An overshot loader throws its bucket backwards on two rocking plates that roll along the deck. Buffers stop them, and that blow pushes the plates forward. On each side a stud on the plate must then find a stop on the deck; this part is that stop.

Positions are rearwards from the centre of an oil hole in the deck, 40 in diameter, and up from the deck.

- The stud's nose has a radius of 26. Its centre comes down through -46 / 190 and -25 / 130, is at -15 / 96 when the buffers touch, and ends at -3 / 80.
- When the buffers touch, the stop must act within 7 mm.
- Load: up to 75 kN forward, estimated, at every throw.
- The stud is 35 wide and fixed to the plate's inner face. The plate wanders 2 sideways.
- The plate rolls on a rail on the deck, 40 high, whose inner face is in line with the plate's. The rail is set after the stop.
- The oil hole must stay open. Its centre lies 30 inwards from the plate's inner face.
- Rock and grit; 120 a year.

Every throw brings a blow and some rubbing, so I laser-cut the horn from 25 mm wear steel and weld it upright on the deck.

The rear edge leans forward and follows the stud's path. The gap is about 5 mm when the buffers touch, inside the 7 allowed. It opens to about 13 mm at the end of the stroke, so the horn is there for the first blow. The top is 165 above the deck and rounded, which lets the stud pass over it.

The foot is 199 long and ends 1 mm before the oil hole. With 75 kN at 90 mm above the deck, the foot sees 75,000 × 90 / (25 × 199² / 6) = 41 MPa. The front slopes down to a low toe, since the bending fades towards the top.

That holds only if the weld joins the whole section. The rail stands 5 mm beside the horn, which leaves room for a 5 mm fillet with a throat of 3.5. Under a square foot, two of them would see 75,000 × 90 / (2 × 3.5 × 199² / 6) = 146 MPa at every throw. A fillet weld bears about 36 MPa for two million loads, so these would crack after some 30,000 throws. Both long edges of the foot are therefore bevelled 12 mm deep at 45°, which leaves 1 mm between them, and the horn is welded through to the deck before the rail is set. Such a weld bears about 71 MPa for as many loads, against the 41 here. The weld stays within 5 mm on the rail's side and stops at the foot's rear end, clear of the oil hole.

At 25 thick, the horn can stand 5 mm clear of the rocking plate and still meet the stud with its full width.

The part in OpenSCAD (millimetres):

```openscad
// Catch horn, drawn in side view: X runs rearwards, with the oil hole's centre at 380, and Y runs up, with the deck's top at DECK_Z.

$fn = 96;

DECK_Z = 550;
HORN_T = 25;
FOOT_BEVEL = 12;  // on both sides, so that the weld joins the whole section
HORN = [[160, DECK_Z], [359, DECK_Z], [318, 700, 20], [298, 715, 15], [262, 715, 20], [160, 575, 10]];
eps = 0.01;

function xy(c) = [c[0], c[1]];
function unit(v) = v / norm(v);

// The points of an arc of radius r at the convex corner p, between its neighbours a and b
function arc(a, p, b, r) =
    let (
        u = unit(a - p),
        v = unit(b - p),
        half = acos(u * v) / 2,
        centre = p + unit(u + v) * r / sin(half),
        from = p + u * r / tan(half) - centre,
        start = atan2(from[1], from[0]),
        sweep = 180 - 2 * half,
        n = ceil($fn * sweep / 360)
    )
    [for (i = [0:n]) centre + r * [cos(start + sweep * i / n), sin(start + sweep * i / n)]];

// A convex polygon, its corners counterclockwise; a corner [x, y, r] is rounded.
module outline(corners) {
    n = len(corners);
    polygon([
        for (i = [0:n - 1])
            let (c = corners[i], p = xy(c))
            each len(c) > 2
                ? arc(xy(corners[(i + n - 1) % n]), p, xy(corners[(i + 1) % n]), c[2])
                : [p]
    ]);
}

// The bevel's section at the foot: x runs up from the deck, y across the horn
module bevel() {
    polygon([[-eps, -eps], [FOOT_BEVEL + eps, -eps], [-eps, FOOT_BEVEL + eps]]);
}

difference() {
    linear_extrude(HORN_T)
        outline(HORN);

    // the foot's two long edges
    translate([HORN[0][0] - eps, DECK_Z, 0])
        rotate([90, 0, 90])
            linear_extrude(HORN[1][0] - HORN[0][0] + 2 * eps) {
                bevel();
                translate([0, HORN_T])
                    mirror([0, 1])
                        bevel();
            }
}
```
